This guard surrounds a robot mower's spinning blade and moves up and down with it. It must keep feet and sticks away from the blade's tips, yet let standing grass in. Heights count from the top of the aluminium plate that carries it, an octagon 115 mm across flats with four 4.6 mm holes on a 100 mm circle, at 45° to x and y, screwed from below. A motor cup 65 mm across rises through the middle. The blade's radius is 125 mm; it lies between -28.1 and -30 mm. The steered wheels' carriers need all the space beyond a radius of 143 mm. A 10 mm driver must pass vertically at x = ±74, y = -58 and x = ±73, y = 106 mm from the axis, y pointing rearward. A root may push the skirt with 160 N. Wet grass and stones; 3,000 a year.

Grass has to enter where feet may not, so the skirt is a comb. I mould it in PA6-GF30 for the strength of its teeth, though wet clippings cling to it more than to PP. The top is 3 mm thick; the cone thickens to 4 mm at its rim, and skirt and teeth are 5 mm.

From a flat top, 124 mm across, a shallow cone falls to a skirt of 140 mm radius. That keeps 3 mm from the carriers' space and leaves 10 mm between blade tip and wall. The skirt ends at -34 mm, 4 mm below the blade. Its 48 gaps are 11 to 12 mm wide and open downward, so the mould's core forms them without slides. Their upper corners are rounded to 2 mm, as glass-filled nylon cracks from sharp ones.

Four bosses stand on top and take tapping screws through the plate. The middle hole is 66.5 mm, and four holes let the driver through.

A single tooth is the weak spot. The skirt is round, so even a broad obstacle meets only one or two teeth at first, and one must bear the whole 160 N at its tip, 12 mm below its root. At 3 mm thick it would see 160 × 12 / (6.7 × 3² / 6) = 191 MPa and break. A lost tooth leaves a gap of about 30 mm, through which toes could reach the blade. At 5 mm it sees 160 × 12 / (6.7 × 5² / 6) = 69 MPa. That is still too much for PP, which yields near 30 MPa, but PA6-GF30 bears about 110 MPa when moist. It swells in wet grass, by less than 1 mm at the skirt, for which the 3 mm to the carriers' space leave room. The foot test is still to be done.

The model, in build123d:

```python
"""Blade guard. z counts from the ground at the highest cut; the top of the plate that carries the guard lies at z = 105.
The blade's axis is at x = y = 0, but BLADE_Y and the y of COVER_SCREWS count from the mower's rear axle."""

import math
from build123d import *

WALL = 3
DRAFT, CORE_DRAFT = 1, 0.55
TAPPING_PILOT = {2.9: 2.5, 4.2: 3.6, 4.8: 4.1}
POST_D = 9
WELL_BORE = 10.5
BLADE_Y = -232
COVER_SCREWS = [(110, -335), (68, -418), (74, -290), (73, -126)]
CUP_Z = 105
CUP_R = 32.5
COOLER_R = 62
GUARD_SCREW_R = 50
GUARD_R, GUARD_RIM_Z, GUARD_SKIRT_Z, GUARD_TEETH_Z, GUARD_TEETH = 140, 91, 83, 71, 48
GUARD_SKIRT_T = 5  # in PA6-GF30, so that a single tooth bears a root's push


def lean(height, degrees=DRAFT):
    return height * math.tan(math.radians(degrees))


def both(half):
    """Points at +x and their mirror images."""
    return [*half, *[(-p[0], *p[1:]) for p in reversed(half)]]


def polar(radius, count, start=0):
    return [(radius * math.cos(a), radius * math.sin(a)) for a in (math.radians(start + 360 * k / count) for k in range(count))]


def rounded(corners):
    """A face in XY through corners (x, y) or (x, y, radius)."""
    ends, edges = [], []
    for a, b, c in zip(corners[-1:] + corners, corners, corners[1:] + corners[:1]):
        p, radius = Vector(b[0], b[1]), b[2] if len(b) > 2 else 0
        u, v = (Vector(a[0], a[1]) - p).normalized(), (Vector(c[0], c[1]) - p).normalized()
        half = math.radians(u.get_angle(v)) / 2
        ends.append((p + u * (radius / math.tan(half)), p + (u + v).normalized() * (radius / math.sin(half) - radius), p + v * (radius / math.tan(half))) if radius else (p,))
    for here, there in zip(ends, ends[1:] + ends[:1]):
        edges += [Edge.make_three_point_arc(*here)] if len(here) > 1 else []
        edges.append(Edge.make_line(here[-1], there[0]))
    return Face(Wire(edges))


def section(profile):
    """The face that a profile of (radius, z) revolves from."""
    return Plane.XZ * rounded(profile)


def spun(profile, x=0, y=0):
    return Pos(x, y) * Solid.revolve(section(profile), 360, Axis.Z)


def peg(d, z0, z1, degrees=0, x=0, y=0):
    """A pin or hole of diameter d at z0 that narrows toward z1 by the draft."""
    return spun([(0, z0), (d / 2, z0), (d / 2 - lean(abs(z1 - z0), degrees), z1), (0, z1)], x, y)


def pilot(screw, z0, z1, x=0, y=0):
    """The cored hole for a tapping screw that enters at z0."""
    return peg(TAPPING_PILOT[screw], z0, z1, CORE_DRAFT, x, y)


def copies(solid, count, start=0):
    return [Rot(0, 0, start + 360 * k / count) * solid for k in range(count)]


GUARD_SCREWS = polar(GUARD_SCREW_R, 4, 45)
GUARD_TOP, GUARD_BOSS_Z = CUP_Z + WALL, CUP_Z + 12.5


def guard_form(by=0, skirt=0):
    """The guard as a solid, or what lies inside its top and its skirt, each with its own thickness."""
    foot = GUARD_TEETH_Z - bool(by)
    return spun([(0, GUARD_TOP - by), (COOLER_R, GUARD_TOP - by), (GUARD_R - 0.6 - skirt, GUARD_RIM_Z - by, 4 - by), (GUARD_R - skirt, foot), (0, foot)])


def guard_gaps():
    gap = Solid.extrude(Plane.YZ.offset(GUARD_R - 8) * rounded([(-6.6, 60), (6.6, 60), (5.6, GUARD_SKIRT_Z, 2), (-5.6, GUARD_SKIRT_Z, 2)]), (12, 0, 0))
    return copies(gap, GUARD_TEETH)


with BuildPart() as guard:
    add(guard_form())
    add(guard_form(WALL, GUARD_SKIRT_T), mode=Mode.SUBTRACT)
    add(guard_gaps(), mode=Mode.SUBTRACT)
    add([peg(POST_D - 0.6, GUARD_BOSS_Z, GUARD_TOP - 1, -DRAFT, *p) for p in GUARD_SCREWS])
    add([peg(2 * CUP_R + 1.5, CUP_Z, GUARD_TOP), *[pilot(4.2, CUP_Z, CUP_Z + 10.7, *p) for p in GUARD_SCREWS]], mode=Mode.SUBTRACT)
    add([peg(WELL_BORE, GUARD_SKIRT_Z, GUARD_TOP, -DRAFT, x, y - BLADE_Y) for x, y in both(COVER_SCREWS[2:])], mode=Mode.SUBTRACT)  # a driver's way to the cover screws

result = guard.part
```
